Dominoes of 46 × 22 × 7 mm leave a magazine flat and must end up standing on the floor behind a small robot; this piece guides their fall. Take x forward from the chassis's rear edge and z up from the floor. A domino arrives moving rearwards at x 73, its underside at z 121, and is pushed until its trailing end reaches x 51. The piece sits between two walls 24 mm apart that end at x 73 and z 13. Opposite it stands a rear wall, its inner face at x 1 and its lower edge at z 53; under that edge a fixed lip has its tip at x 3.5, z 48.5. M3 bolts enter from each wall at (68, 110), and two M3 bolts cross right through at (33, 43.5) and (66, 43.5). A felt pad, 40 × 20 × 1 mm, takes the rebound at the landing place. Loads are a 5 g domino's impacts, indoors. One is needed a year.

The domino should stay level until it leaves the magazine, then turn through a right angle and lose speed. The track starts at z 120, 1 mm below the domino, so that no edge catches. It is level for about 15 mm, rounds over a 20 mm brow, falls at 50° and bends over a 40 mm radius. The nose leans 5° past upright and ends at z 53, above a standing domino. Nose and lip leave a throat of 7.8 mm for the 7 mm domino. Below the nose the foot steps forward 3 mm: 1 mm for the felt and 2 mm of room.

One curved piece suits printing in PLA. Lying on its side, its layers run along the track. Walls of 4 mm form the outline; a 10 mm rib carries the two through bolts, and the top is solid round the upper ones. Their nuts slide in from the front, in slots 3 mm inside each face.

The model, in CadQuery:

```python
"""Slide. The domino stays level until it has left the stack, tips over the brow and is braked in the bend.

Lip and nose turn its head forward, so that it lands on its front edge, 2 deg off upright, where the felt takes the rebound.

Drawn lying on its side: x points forward from the chassis's rear edge, y up from the floor, and z across, from the left wall to the right one."""

from math import cos, radians, tan
import cadquery as cq

T = 3  # MDF sheet
M3_HOLE = 3.4
POCKET_AF, POCKET_DEPTH, SLOT_END = 5.6, 2.5, 3.3  # takes an ISO 4032 M3 nut; a slot for it ends this far past the bolt
DOMINO_L, DOMINO_W, DOMINO_T = 46, 22, 7
PLATE_TOP = 56
PLATE_Z = PLATE_TOP - T
TOWER_X = 74
TOWER_GAP = 1  # between the magazine and the front ends of the two walls
BORE_W = DOMINO_W + 2
STACK_Z = 121
HOUSING_Z = 13
HOUSING_END = TOWER_X - TOWER_GAP
EXIT_H = PLATE_Z  # the rear wall's lower edge
LIP_ROOM = 2.5  # the lip passes over each domino on its tape, also once plate and tyres have settled under the robot's weight
LIP_X = 3.5
LIP_Z = DOMINO_L + LIP_ROOM
SLIDE_TOP = STACK_Z - 1  # a step down, so that no domino catches
SLIDE_BROW, SLIDE_BROW_R, SLIDE_ANGLE, SLIDE_R, SLIDE_WALL, SLIDE_RIB = 49, 20, 50, 40, 4, 10
THROAT, NOSE_LEAN, NOSE_STEP = DOMINO_T + 0.8, 5, 2  # between lip and nose, which runs past the upright; under the nose the felt stands back
NOSE_X = LIP_X + THROAT / cos(radians(NOSE_LEAN)) - (EXIT_H - LIP_Z) * tan(radians(NOSE_LEAN))
FELT_T = 1
FOOT_X = NOSE_X + NOSE_STEP + FELT_T
SLIDE_BOLT, SLIDE_NUT = (68, 110), 3
HOLDER_XS = (33, 66)
ANGLE_HOLE = 9.5
HOLDER_Z = PLATE_Z - ANGLE_HOLE


def block(x0, x1, y0, y1, z0, z1):
    return cq.Workplane("XY").box(x1 - x0, y1 - y0, z1 - z0, centered=False).translate((x0, y0, z0))


slope, lean, bolt = tan(radians(SLIDE_ANGLE)), tan(radians(NOSE_LEAN)), SLIDE_BOLT
rise = (NOSE_X - SLIDE_BROW + (SLIDE_TOP - EXIT_H) / slope) / (1 / slope + lean)
brow, bend = (SLIDE_BROW, SLIDE_TOP), (NOSE_X - rise * lean, EXIT_H + rise)

outline = (
    cq.Workplane("XY")
    .polyline([(FOOT_X, HOUSING_Z), (HOUSING_END, HOUSING_Z), (HOUSING_END, SLIDE_TOP), brow, bend, (NOSE_X, EXIT_H), (FOOT_X, EXIT_H)])
    .close()
    .extrude(BORE_W)
    .edges(cq.selectors.NearestToPointSelector((*bend, BORE_W / 2)))
    .fillet(SLIDE_R)
    .edges(cq.selectors.NearestToPointSelector((*brow, BORE_W / 2)))
    .fillet(SLIDE_BROW_R)
)
cavity = (
    outline.faces("<Z").wires().toPending()
    .offset2D(-SLIDE_WALL)
    .extrude(BORE_W, combine=False)
    .cut(block(0, HOUSING_END, HOLDER_Z - SLIDE_RIB / 2, HOLDER_Z + SLIDE_RIB / 2, 0, BORE_W))
    .cut(block(0, HOUSING_END, bolt[1] - SLIDE_RIB / 2, SLIDE_TOP, 0, BORE_W))
)
holes = (
    cq.Workplane("XY")
    .pushPoints([bolt] + [(x, HOLDER_Z) for x in HOLDER_XS])
    .circle(M3_HOLE / 2)
    .extrude(BORE_W)
)
slide = outline.cut(cavity).cut(holes)

for z in (SLIDE_NUT, BORE_W - SLIDE_NUT - POCKET_DEPTH):  # the nuts go in from the front
    slide = slide.cut(block(bolt[0] - SLOT_END, HOUSING_END, bolt[1] - POCKET_AF / 2, bolt[1] + POCKET_AF / 2, z, z + POCKET_DEPTH))
    # two steps bridge the slot round the hole
    step = cq.Workplane("XY", origin=(*bolt, z + POCKET_DEPTH))
    slide = slide.cut(step.rect(M3_HOLE, POCKET_AF).extrude(0.4))
    slide = slide.cut(step.rect(M3_HOLE, M3_HOLE).extrude(0.8))

result = slide
```
